The column of a palletizing arm is bolted to two cross tubes in the floor frame. The tubes are too thin to hold a thread, so each needs a part on top that takes the bolts.

Requirements:
- Tube: 60 wide, 120 high, 3 mm wall, 6 mm outside corner radius, 850 long. Its top lies 20 mm below the face on which the column's base and a thin deck rest.
- Bolts: four M16 from above, on the tube's centreline, at 30 and 90 mm to each side of the middle. Nobody can reach a nut from below.
- Load: a brake stop puts 4,200 Nm on the column, shared by two rows 280 mm apart. With the arm across the rows, that is 15 kN of pull or push on this row. The arm also reaches along the rows: then each takes 2,100 Nm, as pull at one end and push at the other. Both loads come in both directions and many times over the machine's life.
- Steel frame, welded and then coated.
- 600 a year.

With the arm across the rows, four bolts share 15 kN, under 4 kN each. With the arm along them, an outer bolt takes 2,100 × 0.09 / (2 × (0.09² + 0.03²)) = 10.5 kN, and at worst, in between, 11.2 kN. That is 71 MPa in its 157 mm², still little for an M16. The thin tube under them is the weak point, because the load comes and goes and the weld's ends would crack first.

The pad is therefore much longer than its bolts need: 380 mm for a bolt row of 180. Each end is sawn to a 30° ramp that runs out over 35 mm, so stiffness fades into the tube's wall and does not stop at a step.

Flat bar of 40 × 20 in S235 suits this. The 20 mm fills the height up to the deck and gives ten turns of M16 thread. The 40 mm leaves 4 mm on each side of the tube's 48 mm flat for a fillet weld. Two mitre cuts make the shape. The threads are cut right through before welding. Afterwards the tube's wall closes the holes from below, and a tap would stop short of the 18.5 mm that the bolts reach. During welding the pad is bolted to a stiff drilled bar, so that heat does not pull the holes out of line. The threads are plugged for the coat, and a tap is run through them at the end.

CAD program (build123d, mm):

```python
"""Column pad."""

import math
from dataclasses import dataclass, replace
from build123d import *

BEARER_X = 140
PAD_W = 40
PAD_T = 20
PAD_L = 380
PAD_MITRE = 60  # a pad runs out in a ramp at each end, which eases its load into the bearer's wall
COLUMN_BOLTS = [(x, y) for x in (-BEARER_X, BEARER_X) for y in (-90, -30, 30, 90)]
METRIC = {3: (0.5, 2.5, 3.4, 5.5, 2.5), 4: (0.7, 3.3, 4.5, 7, 3), 5: (0.8, 4.2, 5.5, 8.5, 4), 6: (1, 5, 6.6, 10, 5), 8: (1.25, 6.8, 9, 13, 6),
          12: (1.75, 10.2, 13.5, 18, 10), 16: (2, 14, 17.5, 24, 14), 20: (2.5, 17.5, 22, 30, 17)}
Z = Vector(0, 0, 1)


def tan(degrees):
    return math.tan(math.radians(degrees))


def frame(origin, z, x=None):
    return Plane(origin, x_dir=x, z_dir=z).location


def point(at, *p):
    return (at * Pos(Vector(*p))).position


def heading(at, *v):
    return point(at, *v) - at.position


def chamfered(points):
    """Corners (r, z); a third number is that corner's chamfer."""
    out = []
    for k, p in enumerate(points):
        if len(p) == 2:
            out.append(p)
            continue
        for q in (points[k - 1], points[(k + 1) % len(points)]):
            step = (Vector(*q[:2]) - Vector(*p[:2])).normalized() * p[2]
            out.append((p[0] + step.X, p[1] + step.Y))
    return out


def outline(points, plane=Plane.XY):
    """A face through corners (x, y); a third number is that corner's radius."""
    face = Face(Wire.make_polygon([p[:2] for p in points]))
    for radius in {p[2] for p in points if len(p) > 2}:
        corners = [Vector(*p[:2]) for p in points if p[2:] == (radius,)]
        face = face.fillet_2d(radius, [v for v in face.vertices() if any((Vector(v) - c).length < 1e-6 for c in corners)])
    return plane * (face if face.normal_at().Z > 0 else -face)


def half_section(points):
    return outline(chamfered(points), Plane.XZ)


@dataclass(frozen=True)
class Bore:
    """A drilled hole, d across to depth. A blind one ends in the drill's point."""

    at: Vector
    way: Vector
    d: float
    depth: float
    blind: bool = False
    tap: float = 0
    thread: float = 0
    fine: float = 0  # the pitch of a fine thread
    sink: float = 0
    counter: tuple = ()
    reamed: bool = False

    def moved(self, place):
        return replace(self, at=point(place, self.at), way=heading(place, self.way))

    def solid(self):
        r, steps = self.d / 2, []
        if self.sink:
            steps = [(self.sink / 2, 0), (r, self.sink / 2 - r)]
        elif self.counter or self.tap:
            wide, deep = self.counter or (self.tap, self.thread)
            steps = [(wide / 2, 0), (wide / 2, deep)] + [(r, deep)] * (deep < self.depth)
        steps = steps or [(r, 0)]
        steps += [(r, self.depth)] * (steps[-1][1] < self.depth)
        section = half_section([(0, 0), *steps, (0, self.depth + self.blind * r / tan(59))])
        return frame(self.at, self.way) * Solid.revolve(section, 360, Axis.Z)


def tapped(at, way, m, thread, blind=True, fine=0):
    pitch, core = (fine, m - fine) if fine else METRIC[m][:2]
    return Bore(Vector(at), way, core, thread + 3 * pitch * blind, blind, tap=m, thread=thread, fine=fine)


def drill(holes):
    add([hole.solid() for hole in holes], mode=Mode.SUBTRACT)


def pad_holes():
    return [tapped((0, y, PAD_T), -Z, 16, PAD_T, blind=False) for x, y in COLUMN_BOLTS if x > 0]


low, high = PAD_L / 2, PAD_L / 2 - PAD_T * tan(PAD_MITRE)
with BuildPart() as p:
    extrude(outline([(-low, 0), (low, 0), (high, PAD_T), (-high, PAD_T)], Plane.YZ), PAD_W / 2, both=True)
    drill(pad_holes())

result = p.part
```
